Two parallel steel links, each 15 mm thick, swing side by side in a pallet lift, with their inner faces 274.8 mm apart. When the load lies to one side they try to turn by different amounts, and this part must keep them within 0.5 degrees of each other under a torque of 58 N m. It joins them midway between their two pivots; the links may be pocketed and drilled there and can be reached from outside. Moving parts leave a radius of 15 mm free about its axis. Demand is 600 a year.

The task is torsion, so I use a round C45 bar as thick as the room sensibly allows: 24 mm, 3 mm clear all round. Over 274.8 mm it twists by 58,000 x 274.8 / (80,000 x 32,600) = 0.006 rad, or 0.35 degrees.

A screw alone would slip under alternating torque. Each end is therefore a tenon with two flats 16.05 mm apart and 9 mm long, pressed 0.05 mm tight into a 16 mm slot in the link. The flats are 17.8 mm wide and carry the torque with a peak pressure of about 130 MPa: 58 N m / (2 x 38 mm² x 6 mm). They run out into the bar with a 7 mm radius, which spares the root a sharp notch.

An M8 thread, 18 mm deep in each end, takes a screw from outside that draws the tenon home. Both tenons are milled in one set-up. If they were out of line, the links would start out of step.

The part in build123d (millimetres):

```python
"""Lower spacer."""

from build123d import *

SIDES = (1, -1)  # a tenon's two flats, toward +y and -y
ENDS = (-1, 1)  # the bar's two ends, along z
QUARTERS = [(side, end) for side in SIDES for end in ENDS]
PITCH = {3: 0.5, 4: 0.7, 5: 0.8, 6: 1, 8: 1.25, 10: 1.5, 12: 1.75}
PRESS_FIT = 0.05
LEAD_IN = 0.5
BUSH_FLANGE = 1.5
END_PLAY = 0.2
LINK_T = 15
SPACER_D = 24
TENON_W = 16
TENON_L = 9
TENON_ROOT = 7
TIE_X = 104
UPPER_LINK_X = TIE_X + LINK_T + END_PLAY + BUSH_FLANGE
LOWER_LINK_X = UPPER_LINK_X + LINK_T + END_PLAY + BUSH_FLANGE
CUT = Mode.SUBTRACT


def outline(points, radius=0, mode=Mode.ADD):
    """In a sketch: a polygon with rounded corners."""
    with BuildSketch() as shape:
        Polygon(*points, align=None)
        if radius:
            fillet(shape.vertices(), radius)
    add(shape.sketch, mode=mode)


def field(x0, y0, x1, y1, radius=0, mode=Mode.ADD):
    """In a sketch: a rectangle between two corners."""
    outline([(x0, y0), (x1, y0), (x1, y1), (x0, y1)], radius, mode)


def block(x0, y0, x1, y1, z0, z1, radius=0, plane=Plane.XY, mode=Mode.ADD):
    with BuildSketch(plane.offset(z0)) as section:
        field(x0, y0, x1, y1, radius)
    extrude(section.sketch, amount=z1 - z0, mode=mode)


def half_section(*corners):
    """A lathe profile from (diameter, z) corners; a third number chamfers that corner, or rounds it if it is negative."""
    with BuildSketch(Plane.XZ) as section:
        Polygon(*[(c[0] / 2, c[1]) for c in corners], align=None)
        for d, z, size in (c for c in corners if len(c) == 3):
            (chamfer if size > 0 else fillet)(section.vertices().sort_by_distance((d / 2, z, 0))[0], abs(size))
    return section.sketch


def tapped_end(d, z, way, depth):
    """Profile corners of a blind tapped hole, from the drill's point out to its mouth at z; way points out of the piece."""
    core, drilled = d - PITCH[d], depth + 3 * PITCH[d]
    return [(0, z - way * (drilled + 0.3 * core)), (core, z - way * drilled), (core, z - way * depth), (d, z - way * depth), (d, z)]


def turned_spacer(link_x):
    half = link_x + TENON_L
    with BuildPart() as spacer:
        revolve(half_section(*tapped_end(8, -half, -1, 18), (SPACER_D, -half, LEAD_IN), (SPACER_D, half, LEAD_IN), *tapped_end(8, half, 1, 18)[::-1]))
    return spacer.part


link_x = LOWER_LINK_X

flat = (TENON_W + PRESS_FIT) / 2
with BuildPart() as spacer:
    add(turned_spacer(link_x))
    for side, end in QUARTERS:
        block(side * flat, end * (link_x - TENON_ROOT), side * SPACER_D, end * (link_x + SPACER_D), -SPACER_D, SPACER_D, TENON_ROOT, Plane.YZ, CUT)

result = spacer.part
```
